The snow blade's actuators pull on clevises that are bolted to the front cross tube. That tube is a box section, 35 mm deep and 60 mm high, with 2 mm walls, and each M8 bolt passes right through its 35 mm depth. Tightened to about 17 kN, a bolt would pull the walls together. Design the piece that takes this clamping force.

Bolts sit 7 mm above the tube's centreline, in pairs 54 mm apart. A flat 4 mm clevis plate seats on the front wall and a lock nut on the rear wall, so nothing may stand proud of either. The hole in the tube can be drilled to suit you. The tube sees slush and salt. We need four per machine, 1,200 a year.

The bolt's 17 kN has to pass from face to face without the tube's walls, so this is a plain steel sleeve as long as the tube is deep: 35 mm. It is turned from S235, which welds to the tube. Welding it in at both faces and grinding it flush gives the clevis plate and nut a flat seat, and keeps slush out of the tube.

The bore is 9 mm, the normal clearance for M8. The outside is 15.8 mm, for a 16 mm hole. The weakest section is at the ends, where a 0.5 mm chamfer leaves 14.8 mm: 108 mm² and 157 MPa, under the steel's 235 MPa. A 2 mm wall would leave only 49 mm² there, at some 340 MPa, and would crush.

The part in CadQuery (millimetres):

```python
"""Crush sleeve. Welded through the cross tube and ground flush, so that a clevis bolt can be drawn tight."""

import cadquery as cq

CLEAR = {3: 3.4, 4: 4.5, 5: 5.5, 6: 6.6, 8: 9, 10: 11}
CROSS_W = 35

CRUSH_D = 15.8
d = CRUSH_D
bore = CLEAR[8]
length = CROSS_W
edge = 0.5

result = (
    cq.Workplane("XY")
    .circle(d / 2)
    .circle(bore / 2)
    .extrude(length)
    .edges(cq.selectors.RadiusNthSelector(-1))
    .chamfer(edge)
)
```
